- Visible surround of two compartments in a delivery robot, behind its sliding doors. It closes the gaps that goods or fingers could enter.
- Datum: x 0 on the centreline, y 0 on the front face of two posts (forward is negative), z 0 on the floor.
- Posts: M4 threads at x ±173, z 345, 530, 630 and 885.
- Compartment tubs, from behind: mouths 322 wide, z 320 to 555 and 600 to 915. Their screws are at x ±110, z 309, 566, 589 and 926.
- Door fins, up to 2.9 thick, sweep through at x ±186.9 (z 434 to 896) and ±196.4 (z 320 to 798).
- Steel carriers, 3 thick, hold the fins from behind. Their front edges pass at y 1.5, their inner faces at x ±182.5 (lower door, z 430 to 900) and ±192 (upper door, z 316 to 802).
- Lower door's inside: y −73 at the centre, curved at 1,094, corners 64. Door edges pass at y −4.5.
- Side panels are held sideways by this part at x ±196, z 292, 830 and 900, in upright slots 4.2 wide. Their walls' inside is at x ±204. From z 335 to 802 a flange reaches in to x ±198.9, level with this part's plate.
- Sill at z 274. Roof seam at z 948 in front, but at z 926 beside the posts, where the roof's walls leave x ±203.7 free. Temperature varies by 15 K.
- Yearly need: 3,000.

One ABS moulding does the work of a plate, three ledges and all the locating pins. The plate is 3 mm thick and lies on the posts.

Between and beyond the compartments, three hollow noses reach forward to y −71, about 2 mm behind the lower door's ribs. They follow its curve, so little can fall between floor and door. Inside them stand bosses for the tubs' screws, each tied to its nose by a rib.

The fins run in 5 mm slots, about 1 mm clear on each side. The inner slots are closed; the outer ones are open to the side panels. That leaves a strip only 4.5 wide between them, which a rib 1.8 thick and 7 deep stiffens.

The side panels' flanges form the outer slots' outer edges, but end at z 335. Below them, down to z 315, each outer slot would be a hole 10 wide and 20 high, which a child's finger could enter. So a tongue of the plate stands there, outside x ±198.9, and the slot stays 5 wide. The tongue ends at z 333.7, which leaves 1.3 under the flange: the two mouldings are located at z 630, and with a scatter of 0.15% each they can come 0.9 closer here. Bare, the tongue would bend for good under 14 N at its tip; a rib like the strip's raises that to some 70 N.

The strip's rib lies flush with the inner slot's edge, and clears the upper door's carrier by 0.85. Only 0.3 further out it would clear it by 0.55, and the screws let the part shift 0.75 sideways, so the two could rub. The part is centred between the carriers as its screws are tightened.

The part is 670 mm tall. It grows with warmth, and its moulded size scatters by 0.15%. The screws at z 630 locate it. All others pass 6 mm holes, which allow 1 mm each way against the 0.9 expected at the foot: 0.4 from warmth, beyond what the posts grow, and 0.5 from scatter.

CAD program (build123d, mm):

```python
"""Front frame. Here y 0 is the robot's middle, and the posts' front face lies at y -156; x and z are as in the brief."""

import math
from functools import cache
from build123d import *

SIDES = (1, -1)  # right, left
UP = (0, 0, 1)
RIGHT = (1, 0, 0)
BACK = (0, 1, 0)
FORE = (0, -1, 0)
CLEAR = {3: 3.4, 4: 4.5, 5: 5.5, 6: 6.6, 8: 9}  # clearance holes, ISO 273
PILOT = {2.9: 2.3, 3.5: 2.8}  # cored holes for screws that form their thread
WIDTH, DEPTH = 420, 490
CORNER, CROWN = 80, 1100  # radii in plan
WALL, DRAFT, SEAM = 3, 0.6, 0.5
COVE = WALL / 2  # radius of the inside corners between moulded walls
END_GAP = 1.3
FLOAT_HOLE = 6
CABINET = (WIDTH / 2 - 3, DEPTH / 2, CORNER, 0, 0)
INNER = (188.5, DEPTH / 2 - 10, 70, 0, 0)  # the lower door
SILL_TOP = 274
DOOR_EDGE = -160.5
JAMB = DOOR_EDGE + 1.5
CAP_STEP = ((-216, 948), (-195, 926))  # the cap's seam drops round the front corners
CAP_RIM = 973
RIDGE = (-28, 1002)
DATUM_Z = 630  # the row of screws that locates side panels and front frame
PANEL_PIN_X, PANEL_PIN_Z = 196, (292, 830, 900)
FRAME_SCREW_X, FRAME_SCREW_Z = 173, (345, 530, DATUM_Z, 885)
RETURN_FOOT = 335  # foot of a side panel's flange, which is the outer slot's outer edge
BAY_WIDTH = 322
BAY_CORNER = 15
BAYS = {"lower": (320, 235), "upper": (600, 315)}  # floor, height
MOUTH = JAMB + WALL
LINER_SCREW_X = 110
CASTOR_H = 81
BOTTOM_T, SPACER_H, DECK_T, COLUMN_H, FLOOR_T = 5, 100, 4, 58, 4
BOTTOM = CASTOR_H + BOTTOM_T  # upper faces of three plates below this part; FLOOR is the highest of them, not the ground
DECK = BOTTOM + SPACER_H + DECK_T
FLOOR = DECK + COLUMN_H + FLOOR_T
POST_X = 165
POST_SEAT = 7.5
LEVEL = (9.5, 52)  # the upper door's guide lies this far outside and behind the lower door's
RAIL_H = 10
CARRIAGE_SPAN = 120
DOORS = {"lower": (0, 525, 280, 942), "upper": (1, 707, -296, 287)}
CARRIER_T = 3
FIN = (2.3, CARRIAGE_SPAN + 62)
SLOT_W = 5
SLOT_RIB = (1.8, 7)


def slope(degrees):
    return math.tan(math.radians(degrees))


def at_x(x):
    """Sketch plane with y and z as its axes; it faces right."""
    return Plane.YZ.offset(x)


def at_y(y):
    """Sketch plane with x and z as its axes; it faces forward."""
    return Plane.XZ.offset(-y)


def at_z(z):
    return Plane.XY.offset(z)


def grid(centre, pitch):
    """The four corners of a hole pattern."""
    return [(centre[0] + a * pitch[0] / 2, centre[1] + b * pitch[1] / 2) for a in SIDES for b in SIDES]


def pin(at, way, d, length, draft=0):
    """A round pin or hole from a point along a direction; it grows by its draft."""
    if draft:
        return Solid.make_cone(d / 2, d / 2 + length * slope(draft), length, Plane(at, z_dir=way))
    return Solid.make_cylinder(d / 2, length, Plane(at, z_dir=way))


def slotted_pin(at, way, d, length, play, along=UP, draft=0):
    """A pin or hole that is drawn out by its play each way."""
    if not play:
        return pin(at, way, d, length, draft)
    with BuildPart() as slot:
        with BuildSketch(Plane(at, x_dir=along, z_dir=way)):
            SlotCenterToCenter(2 * play, d)
        extrude(amount=length, taper=-draft)
    return slot.part


@cache
def plan(shape, inset=0):
    """An outline in plan: crowned ends, round corners, straight sides."""
    half_w, half_d, corner, draft, widest = shape
    lean = Vector(math.cos(math.radians(draft)), -math.sin(math.radians(draft)))
    with BuildSketch() as outline:
        with BuildLine():
            flanks = []
            for end in SIDES:  # front, then rear
                hub, x = Vector(0, CROWN - half_d), half_w - corner
                for _ in range(5):
                    y = hub.Y - math.sqrt((CROWN - corner) ** 2 - x * x)
                    x = half_w - (end * widest - y) * slope(draft) - corner / lean.X
                centre = Vector(x, hub.Y - math.sqrt((CROWN - corner) ** 2 - x * x))
                out = (centre - hub).normalized()
                blend, middle, flank = (centre + way * (corner - inset) for way in (out, (out + lean).normalized(), lean))
                ThreePointArc((-blend.X, end * blend.Y), (0, end * (inset - half_d)), (blend.X, end * blend.Y))
                for side in SIDES:
                    ThreePointArc(*[(side * p.X, end * p.Y) for p in (blend, middle, flank)])
                flanks.append((flank.X, end * flank.Y))
            waist = [(half_w - inset / lean.X, widest)] if draft else []
            for side in SIDES:
                Polyline(*[(side * x, y) for x, y in (flanks[0], *waist, flanks[1])])
        make_face()
    return outline.sketch.face()


def upright(outline, z0, z1, draft=0):
    """An outline in plan, raised from z0 to z1."""
    with BuildPart() as body:
        with BuildSketch(at_z(z0)):
            add(outline)
        extrude(amount=z1 - z0, taper=draft)
    return body.part


def polygon(points):
    """A face from corners (u, v) or (u, v, radius)."""
    turn = sum(a[0] * b[1] - b[0] * a[1] for a, b in zip(points, [*points[1:], points[0]]))
    with BuildSketch() as face:
        Polygon(*[p[:2] for p in (points if turn > 0 else points[::-1])], align=None)
        for p in points:
            if len(p) == 3 and p[2]:
                fillet(face.vertices().sort_by_distance((*p[:2], 0))[0], p[2])
    return face.sketch


def across(points, x0=-WIDTH, x1=WIDTH):
    """A side view (y, z), drawn out along x."""
    with BuildPart() as body:
        with BuildSketch(at_x(x0)):
            add(polygon(points))
        extrude(amount=x1 - x0)
    return body.part


def lengthwise(points, y0, y1, draft=0):
    """A front view (x, z), drawn out from y0 to y1; it shrinks by its draft."""
    with BuildPart() as body:
        with BuildSketch(Plane((0, y0, 0), x_dir=RIGHT, z_dir=FORE if y1 < y0 else BACK)):
            add(polygon([(p[0], p[1] if y1 < y0 else -p[1], *p[2:]) for p in points]))
        extrude(amount=abs(y1 - y0), taper=draft)
    return body.part


def rectangle(centre, size, radius=0):
    return [(centre[0] + a * size[0] / 2, centre[1] + b * size[1] / 2, radius) for a, b in ((-1, -1), (1, -1), (1, 1), (-1, 1))]


def slab(x, y, z):
    """A box from three spans."""
    return Solid.make_box(abs(x[1] - x[0]), abs(y[1] - y[0]), abs(z[1] - z[0]), Plane((min(x), min(y), min(z))))


def edges_within(shape, x=(-DEPTH, DEPTH), y=(-DEPTH, DEPTH), z=(0, RIDGE[1])):
    """The edges that lie wholly between three spans."""
    boxes = [(edge, edge.bounding_box()) for edge in shape.edges()]
    return [edge for edge, box in boxes if all(min(span) - 0.01 < low and high < max(span) + 0.01 for span, low, high in zip((x, y, z), box.min, box.max))]


def level(door):
    """How far a door's guide lies outside and behind the lower door's."""
    return DOORS[door][0] * LEVEL[0], DOORS[door][0] * LEVEL[1]


def fin_x(door):
    """The middle of a fin's slot."""
    return carrier_x(door) + CARRIER_T + FIN[0] / 2 + 0.2


def carrier_x(door):
    """The carrier's inner face, on the carriage."""
    return POST_X + POST_SEAT + RAIL_H + level(door)[0]


def guide_slot(door):
    """Foot and head of the slot that a fin runs in."""
    _, z, travel, _ = DOORS[door]
    return [z + travel / 2 - s * (abs(travel) + FIN[1] + 10) / 2 for s in SIDES]


def liner_screws(bay):
    floor, height = BAYS[bay]
    return grid((0, floor + height / 2), (2 * LINER_SCREW_X, height + 22))


PANEL_FOOT = SILL_TOP + END_GAP
NOSES = [(PANEL_FOOT + 1, BAYS["lower"][0] - 1), (sum(BAYS["lower"]) + 1, BAYS["upper"][0] - 1), (sum(BAYS["upper"]) + 1, CAP_STEP[0][1] - 4)]


def nose(span, inset):
    """The part of a bay's floor or roof that reaches forward to the lower door's curve."""
    root, tip = MOUTH + 1 if inset else JAMB, -DEPTH / 2
    z0, z1, lean = span[0] + inset, span[1] - inset, (root - tip) * slope(1)
    with BuildPart() as body:
        add(upright(plan(INNER, 8 + inset), z0 - 5, z1 + 5))
        add(across([(root, z0), (root, z1), (tip, z1 - lean), (tip, z0 + lean)]), mode=Mode.INTERSECT)
        fillet([e for e in body.edges().filter_by(Axis.Z, reverse=True) if e.center().Y < root - 0.1], COVE + WALL - inset)
    return body.part


@cache
def front_frame_room():
    spots = [p for bay in BAYS for p in liner_screws(bay)]
    with BuildPart() as room:
        add([nose(span, WALL) for span in NOSES])
        add([pin((x, MOUTH, z), FORE, 5.8, 70, 0.5) for x, z in spots], mode=Mode.SUBTRACT)
        for bay, (floor, height) in BAYS.items():  # a rib ties each boss to the nose
            add([lengthwise(rectangle((x, z + math.copysign(5, floor + height / 2 - z)), (2.6, 8)), MOUTH - 70, MOUTH, 0.5) for x, z in liner_screws(bay)], mode=Mode.SUBTRACT)
        add([pin((x, MOUTH, z), FORE, PILOT[2.9], 13, -DRAFT) for x, z in spots])
    return room.part


@cache
def make_front_frame():
    half, foot, head = CABINET[0] - 3.7, PANEL_FOOT, NOSES[-1][1] + 1
    (low, high), (notch_foot, notch_head), notch_x = guide_slot("lower"), guide_slot("upper"), fin_x("upper") - SLOT_W / 2
    tongue_x, tongue_head = notch_x + SLOT_W, RETURN_FOOT - END_GAP  # the plate closes the outer slot under the panel's flange
    with BuildPart() as frame:
        add([slab((-WIDTH, WIDTH), (JAMB, MOUTH), (FLOOR, CAP_RIM))] + [nose(span, 0) for span in NOSES])
        fillet(edges_within(frame, (-half, half), (JAMB,)), COVE)
        with BuildSketch(at_y(MOUTH)):
            add(polygon(rectangle((0, (foot + head) / 2), (2 * half, head - foot))))
            for floor, height in BAYS.values():
                add(polygon(rectangle((0, floor + height / 2), (BAY_WIDTH, height), BAY_CORNER)), mode=Mode.SUBTRACT)
            with Locations([(s * fin_x("lower"), (low + high) / 2) for s in SIDES]):  # the inner guide slots
                SlotOverall(high - low, SLOT_W, rotation=90, mode=Mode.SUBTRACT)
            for s in SIDES:  # the outer ones are open to the side panels, above the tongues
                add(polygon([(s * notch_x, notch_foot, 2), (s * tongue_x, notch_foot, 2), (s * tongue_x, tongue_head), (s * WIDTH, tongue_head), (s * WIDTH, notch_head), (s * notch_x, notch_head, 2)]), mode=Mode.SUBTRACT)
        extrude(amount=DEPTH / 2, mode=Mode.INTERSECT)
        add(front_frame_room(), mode=Mode.SUBTRACT)
        x, z0, z1 = (tongue_x + half) / 2, PANEL_PIN_Z[0] + 14, tongue_head - 1  # a rib behind each tongue, clear of the panel's lug
        add([lengthwise(rectangle((s * x, (z0 + z1) / 2), (SLOT_RIB[0], z1 - z0)), MOUTH, MOUTH + SLOT_RIB[1], DRAFT) for s in SIDES])
        x = fin_x("lower") + (SLOT_W + SLOT_RIB[0]) / 2  # a rib behind the strip between the slots, flush with the inner slot's edge to clear the upper carrier
        add([lengthwise(rectangle((s * x, (PANEL_PIN_Z[0] + PANEL_PIN_Z[1]) / 2), (SLOT_RIB[0], PANEL_PIN_Z[1] - PANEL_PIN_Z[0] - 28)), MOUTH, MOUTH + SLOT_RIB[1], DRAFT) for s in SIDES])
        add([pin((s * PANEL_PIN_X, MOUTH + 5, z), FORE, 3.8, 5, 1) for s in SIDES for z in PANEL_PIN_Z])
        add([slotted_pin((s * FRAME_SCREW_X, JAMB, DATUM_Z), BACK, CLEAR[4], WALL, SEAM, RIGHT) for s in SIDES], mode=Mode.SUBTRACT)
        add([pin((s * FRAME_SCREW_X, JAMB, z), BACK, FLOAT_HOLE, WALL) for s in SIDES for z in FRAME_SCREW_Z if z != DATUM_Z], mode=Mode.SUBTRACT)
    return frame.part


result = make_front_frame()
```
